Between a robot's forearm and its rolling wrist sits a large reducer. Your part holds the reducer and bolts to the forearm. Datum: the forearm's front face, measured forward along the roll axis.

- Forearm: face 678 mm across, spigot 593.8 mm and 10 high, 20 M16 threads on 638 mm.
- Reducer: 590 mm flange from 11 to 75, to be fixed by its front side with 16 M16 screws put in from the rear, on 550 mm. Ahead of the flange its body is 520 mm as far as 195, then a turning output of 470 mm ends at 237. The reducer's own lip seal closes the gap between body and output.
- Wrist: a flange 494 mm across turns with the output, from 237 on.

The wrist and payload bend this joint with about 43 kN m and twist it with 21 kN m; an emergency stop doubles both. Grease must stay in, and dust and splashes out (IP54). 30 per year.

The part is a thick ring with a thinner nose, loaded in bending and torsion. Ductile iron, sand-cast, gives that shape directly, and all the fits are bored from the forearm side in one setting, so they share an axis.

A 594 mm bore takes the forearm's spigot and then the reducer's flange, which seats 75 mm in. A chamfer at its mouth holds an O-ring. Beyond the seat, a 520.2 mm bore guides the reducer's body. The O-ring seals only the joint with the forearm: grease also gets round the 590 mm flange and through its screw holes, and between bare faces it would creep across the seat and out through the open nose. So the whole seat is degreased and coated with anaerobic flange sealant before the reducer goes in, with no break between the screws and the 520.2 mm bore. The sealant must set before the grease is filled in, and a reducer that has been taken out needs a fresh coat.

The 20 forearm screws pass through a solid rim about 42 mm thick. Bending pulls the worst one with 4 × 43 / (20 × 0.638) = 13.5 kN, or 27 kN in an emergency stop, a small part of an M16's clamping force.

Ahead of the rim the wall thins to about 14 mm, since it only covers the reducer. It ends at 216 mm, 21 mm short of the wrist's flange, with a 480 mm opening that clears the output by 5 mm all round.

The part in FreeCAD (millimetres):

```python
"""Axis 4 housing."""

import math
import FreeCAD as App
import Part
from FreeCAD import Vector

STOCK = 3
CASE_PLAY = 0.2
O_RING_SEAT = 1.45  # a corner groove's legs, in cords
FOREARM_FRONT = 745
FOREARM_BARREL_R = 339
ROLL_X = 982  # output face of the axis 4 reducer

# Axis 4 reducer
REDUCER_BODY = 520
REDUCER_FLANGE = 590
REDUCER_FLANGE_Z = 162
CASE_BOLTS = (275, 16)  # radius, count

# M16 screws
SIZE = 16
PITCH = 2
CLEARANCE = 17.5
COUNTERBORE = 26


def polar(r, degrees):
    return r * math.cos(math.radians(degrees)), r * math.sin(math.radians(degrees))


def circle_of(r, count):
    return [polar(r, 180 / count + 360 * k / count) for k in range(count)]


def turned(profile):
    """Revolves corners (radius, height) about the Z axis."""
    points = [Vector(r, 0, z) for r, z in profile]
    face = Part.Face(Part.makePolygon(points + points[:1]))
    return face.revolve(Vector(0, 0, 0), Vector(0, 0, 1), 360)


def rounded(shape, edge_r, radius):
    """Rounds the circular edge of radius edge_r."""
    edges = [e for e in shape.Edges
             if isinstance(e.Curve, Part.Circle) and abs(e.Curve.Radius - edge_r) < 0.01]
    return shape.makeFillet(radius, edges)


def bore(z, d, depth, cored, lead=1):
    """Bored upward from z.
    cored: the cut begins at this diameter, inside the cored hole; lead: the chamfer at its mouth, large where it holds an O-ring."""
    r = d / 2
    return turned([(cored / 2, z), (r + lead, z), (r, z + lead), (r, z + depth), (cored / 2, z + depth)])


def holes(points, profile):
    hole = turned(profile)
    return [hole.translated(Vector(x, y, 0)) for x, y in points]


ROLL_PILOT = REDUCER_FLANGE + 4
HOUSING_BOLTS = circle_of(319, 20)
HOUSING_SEAT = ROLL_X - REDUCER_FLANGE_Z - FOREARM_FRONT

skin = turned([(0, -STOCK), (FOREARM_BARREL_R + 1, -STOCK), (FOREARM_BARREL_R - 1, 121), (300, 121),
               (299, 160), (290, 160), (288, 216), (0, 216)])
skin = rounded(skin, FOREARM_BARREL_R - 1, 3)
skin = rounded(skin, 299, 3)
skin = rounded(skin, 288, 6)

room = turned([(0, -40), (ROLL_PILOT / 2 - STOCK, -40), (ROLL_PILOT / 2 - STOCK, HOUSING_SEAT - STOCK),
               (257, HOUSING_SEAT - STOCK), (257, HOUSING_SEAT + 28), (264, HOUSING_SEAT + 32),
               (264, 140), (276, 165), (275, 204), (240, 204), (240, 250), (0, 250)])

facing = turned([(285, -STOCK - 1), (FOREARM_BARREL_R + 5, -STOCK - 1), (FOREARM_BARREL_R + 5, 0), (285, 0)])
pilot = bore(0, ROLL_PILOT, HOUSING_SEAT, 505, 3 * O_RING_SEAT)  # flange sealant on its floor keeps the grease in
reducer_seat = bore(HOUSING_SEAT, REDUCER_BODY + CASE_PLAY, 32, REDUCER_BODY - 4 * STOCK)

# Tapped holes for the reducer's case, 34 deep in thread
thread_end = HOUSING_SEAT + 34
drill_end = thread_end + 3 * PITCH
drill_r = (SIZE - PITCH) / 2
case_holes = holes(circle_of(*CASE_BOLTS), [
    (0, HOUSING_SEAT), (SIZE / 2, HOUSING_SEAT), (SIZE / 2, thread_end),
    (drill_r, thread_end), (drill_r, drill_end), (0, drill_end)])

# Counterbored holes for the housing's own screws
housing_holes = holes(HOUSING_BOLTS, [
    (0, 121 - 125), (CLEARANCE / 2, 121 - 125), (CLEARANCE / 2, 121 - 18),
    (COUNTERBORE / 2, 121 - 18), (COUNTERBORE / 2, 121), (0, 121)])

piece = skin.cut(room)
for waste in [facing, pilot, reducer_seat, *case_holes, *housing_holes]:
    piece = piece.cut(waste)

result = piece.removeSplitter()
Part.show(result)
```
